The hub links a bearing's inner ring to a moving table above it. Four go into each stage, 600 a year.

Datum: top face of the ring, z = 0. The ring has a 20 mm bore and is 8 mm high; its inner ring is 27.2 mm across at the face. A washer closes the bore from below with a boss that takes the lowest 2 mm, and an M4 screw through its centre pulls it up, reaching z = 0.5.

The table's underside is at z = 4. It has a recess of 25 mm diameter, 5 mm deep, and a 1 mm shim lies in that recess. Six M3 screws on a 16 mm circle come down through the table and reach 5.5 mm below the shim. The table and shim also have two 2.2 mm holes on an 18 mm circle, midway between screws, to clock the hub.

Loads are 69 N down and up to 290 N sideways. The position of the table depends on this fit.

Both fits should share one axis, so the hub is turned with spigot, shoulder and flange in one chucking. I use 303 stainless: it cuts freely and needs no coating that would change the 20 mm fit.

The spigot is 5.7 mm long. With the washer's 2 mm boss that fills 7.7 of the ring's 8 mm, so the M4 screw clamps the ring instead of pulling the two metal faces together. The flange is 24.96 mm across, 0.04 under the recess, and 8 mm high, which meets the shim. A 1 mm chamfer leads it in.

The M4 thread enters 7.5 mm from below. The six M3 threads are 6.5 mm deep, 1 mm more than the screws use. Two 1.98 mm holes, 3.5 mm deep, hold pressed 2 mm pins that clock shim and table. Threads and pin holes are drilled in a jig.

CAD program (CadQuery, mm):

```python
"""Pivot hub. Its shoulder lies on z = 0."""

import math
import cadquery as cq

PITCH = {2.5: 0.45, 3: 0.5, 4: 0.7, 5: 0.8}
RUN_OUT = 2  # pitches of tap drill under a blind thread
REAM_STOCK = 0.2  # on the diameter
REAM_RUN_OUT = 0.6
DOWEL_LEAD = 0.3
DOWEL_PRESS = 0.02  # the hole that holds a dowel is reamed so much under
SEAT_LEAD = 0.5
PLATE_GAP = 50
HUB_RECESS = 5
DOWEL_ROOM = 0.5  # under a dowel in a blind hole
RING_BORE = 20
RING_WIDTH = 8
RING_Z = 38
RING_TOP = RING_Z + RING_WIDTH
INNER_SHOULDER_D = 25
SHIM_THICK = 1  # nominal: each is ground to suit the height of its hub
HUB_TOP = PLATE_GAP + HUB_RECESS - SHIM_THICK
HUB_FLANGE_D = INNER_SHOULDER_D - 0.04
HUB_LEAD = 1  # on the hub and in its recess
HUB_SPIGOT = 5.7
HUB_THREAD = 6.5
HUB_CENTRE_THREAD = 7.5
HUB_CIRCLE = 16  # six M3
HUB_SCREWS = [(HUB_CIRCLE / 2 * math.cos(math.radians(a)), HUB_CIRCLE / 2 * math.sin(math.radians(a))) for a in range(0, 360, 60)]
HUB_DOWEL = (2, 6)  # two of them clock the hub and its shim to the table
HUB_DOWEL_CIRCLE = 18
HUB_DOWELS = [(0, side * HUB_DOWEL_CIRCLE / 2) for side in (-1, 1)]
HUB_DOWEL_GRIP = 3


def tap_drill(size):
    return round(size - PITCH[size], 2)


def tap_drill_depth(size, thread):
    return round(thread + RUN_OUT * PITCH[size] + 0.2, 1)


def stepped_hole(*steps, lead=0):
    """Steps of (diameter, depth), with a 45 degree lead-in and the point of a 118 degree drill."""
    outline, top = [(0, 0)], 0
    for diameter, depth in steps:
        mouth = [(diameter / 2 + lead, 0), (diameter / 2, -lead)] if lead and not top else [(diameter / 2, -top)]
        outline += [*mouth, (diameter / 2, -depth)]
        top = depth
    outline.append((0, -top - diameter / 2 / math.tan(math.radians(59))))
    return turned(outline)


def tapped_hole(size, thread):
    return stepped_hole((size, thread), (tap_drill(size), tap_drill_depth(size, thread)))


def dowel_hole(diameter, depth):
    return stepped_hole((diameter, depth), (diameter - REAM_STOCK, depth + REAM_RUN_OUT), lead=DOWEL_LEAD)


def turned(outline):
    """The revolve about z of an outline of (radius, z)."""
    return cq.Workplane("XZ").polyline(outline).close().revolve(360, (0, 0, 0), (0, 1, 0))


spigot, flange, top = RING_BORE / 2, HUB_FLANGE_D / 2, HUB_TOP - RING_TOP
hub = turned([(0, -HUB_SPIGOT), (spigot - SEAT_LEAD, -HUB_SPIGOT), (spigot, SEAT_LEAD - HUB_SPIGOT), (spigot, 0), (flange, 0), (flange, top - HUB_LEAD), (flange - HUB_LEAD, top), (0, top)])

centre_hole = tapped_hole(4, HUB_CENTRE_THREAD).rotate((0, 0, 0), (1, 0, 0), 180)
hub = hub.cut(centre_hole.translate((0, 0, -HUB_SPIGOT)))

screw_hole = tapped_hole(3, HUB_THREAD)
for x, y in HUB_SCREWS:
    hub = hub.cut(screw_hole.translate((x, y, top)))

pin_hole = dowel_hole(HUB_DOWEL[0] - DOWEL_PRESS, HUB_DOWEL_GRIP + DOWEL_ROOM)
for x, y in HUB_DOWELS:
    hub = hub.cut(pin_hole.translate((x, y, top)))

result = hub
```
